Each shoulder drive of a humanoid robot is held by a bulkhead between two upright plates of its chest. One design has to serve left and right. Datum: drive axis at the seat face; x to the back, y up, z inward.

- Drive: 92 mm flange on the face z 0, 75 mm housing passing inward, six M4 screws on an 83 mm circle at 45, 90, 135, 225, 270 and 315 degrees. The drive may be turned about its axis.
- Plates at x -54 and x 50: each has two holes for M5 screws at z 6, y ±11, and two for 6 mm dowels at z 8, y ±24. The dowel holes are 6.02 mm wide in the plate at x -54, and 6.1 mm in the one at x 50.
- Collar on the seat face: four M3 screws on a 104 mm circle at 60, 120, 240 and 300 degrees. Above y 44 it reaches 5 mm inward, with an inside radius of 60.6 mm.
- M8 lifting eye on top, at x 0, z 8, carrying 500 N.
- Peak torque 204 N m about any axis.
- 200 a year.

A plate 16 mm thick fills the 104 mm between the two walls and takes the drive in a through bore. It is milled from 7075-T6, so the threads for drive, collar, walls and eye are cut straight into it.

The dowels carry the torque about x. Those at the back have play in their plate, so the two in front, 48 mm apart, may have to carry it alone: 204 N m then puts 204 / 0.048 = 4.25 kN on each, or 150 MPa of shear in a 6 mm pin, which a hardened one bears easily. The M5 screws only clamp.

The drive's screw pattern is turned by 12 degrees. Otherwise its top screw would run into the lifting eye's thread; now the two pass about 2.6 mm apart.

The outline is the same above and below, with an M8 thread at both ends, so one piece fits either shoulder. Its corners are cut back to stay inside the collar, and the flat for the eye lies 56 mm from the axis.

The part in CadQuery (millimetres):

```python
"""Shoulder mount. The bulkhead that holds a shoulder pitch drive: z is the depth behind its seat, x points to the back."""

import math
import cadquery as cq

TIGHT = 0.02
LEAD_IN = 0.5
CAN, CIRCLE, SCREW = 75, 83, 4
MOUNT_ANGLES = (45, 90, 135, 225, 270, 315)


def polar(d, angles):
    return [(d / 2 * math.cos(math.radians(a)), d / 2 * math.sin(math.radians(a))) for a in angles]


CHEST_Y = -54
BAY_Y = 50
MOUNT_THICK = 16
MOUNT_SCREWS = [(6, -11), (6, 11)]
MOUNT_TURN = 12
MOUNT_DOWELS, MOUNT_DOWEL, DOWEL_SEAT = [(MOUNT_THICK / 2, up) for up in (-24, 24)], 6, 9  # two in each edge; the peak torque about x shears each of the front two with up to 4.25 kN
COLLAR_SCREWS = polar(104, (60, 120, 240, 300))
EYE_SEAT, EYE_THREAD = 56, 8

half = [(BAY_Y, 30), (28, 52), (12, EYE_SEAT), (-12, EYE_SEAT), (-28, 52), (CHEST_Y, 30)]
mount = (
    cq.Workplane("XY")
    .polyline(half + [(x, -y) for x, y in half[::-1]])
    .close()
    .extrude(MOUNT_THICK)
)
mount = mount.edges("|Z").filter(lambda e: abs(e.Center().y) > 40).fillet(10)
mount = mount.edges("|Z").filter(lambda e: abs(e.Center().y) < 31).fillet(4)

# The bore that takes a drive's housing, with its lead-in and six tapped holes.
bore = (
    cq.Workplane("XZ")
    .polyline([
        (0, 0),
        (CAN / 2 + LEAD_IN, 0),
        (CAN / 2, LEAD_IN),
        (CAN / 2, MOUNT_THICK),
        (0, MOUNT_THICK),
    ])
    .close()
    .revolve(360, (0, 0, 0), (0, 1, 0))
)
mount = (
    mount.cut(bore)
    .copyWorkplane(cq.Workplane("XY", origin=(0, 0, MOUNT_THICK)))
    .pushPoints(polar(CIRCLE, [a + MOUNT_TURN for a in MOUNT_ANGLES]))
    .hole(SCREW, MOUNT_THICK)
    .pushPoints(COLLAR_SCREWS)
    .hole(3, MOUNT_THICK)
)

# at both ends, so that it serves either side
mount = (
    mount.copyWorkplane(cq.Workplane("XZ", origin=(0, -EYE_SEAT, 0)))
    .pushPoints([(0, MOUNT_THICK / 2)])
    .hole(EYE_THREAD, 2 * EYE_SEAT)
)

for x, outward in ((CHEST_Y, -1), (BAY_Y, 1)):
    edge = cq.Workplane(cq.Plane(origin=(x, 0, 0), xDir=(0, 0, 1), normal=(outward, 0, 0)))
    mount = (
        mount.copyWorkplane(edge)
        .pushPoints(MOUNT_SCREWS)
        .hole(5, 22)
        .pushPoints(MOUNT_DOWELS)
        .hole(MOUNT_DOWEL - TIGHT, DOWEL_SEAT)
        .pushPoints(MOUNT_DOWELS)
        .hole(MOUNT_DOWEL - 0.2, DOWEL_SEAT + 1)
    )

result = mount
```
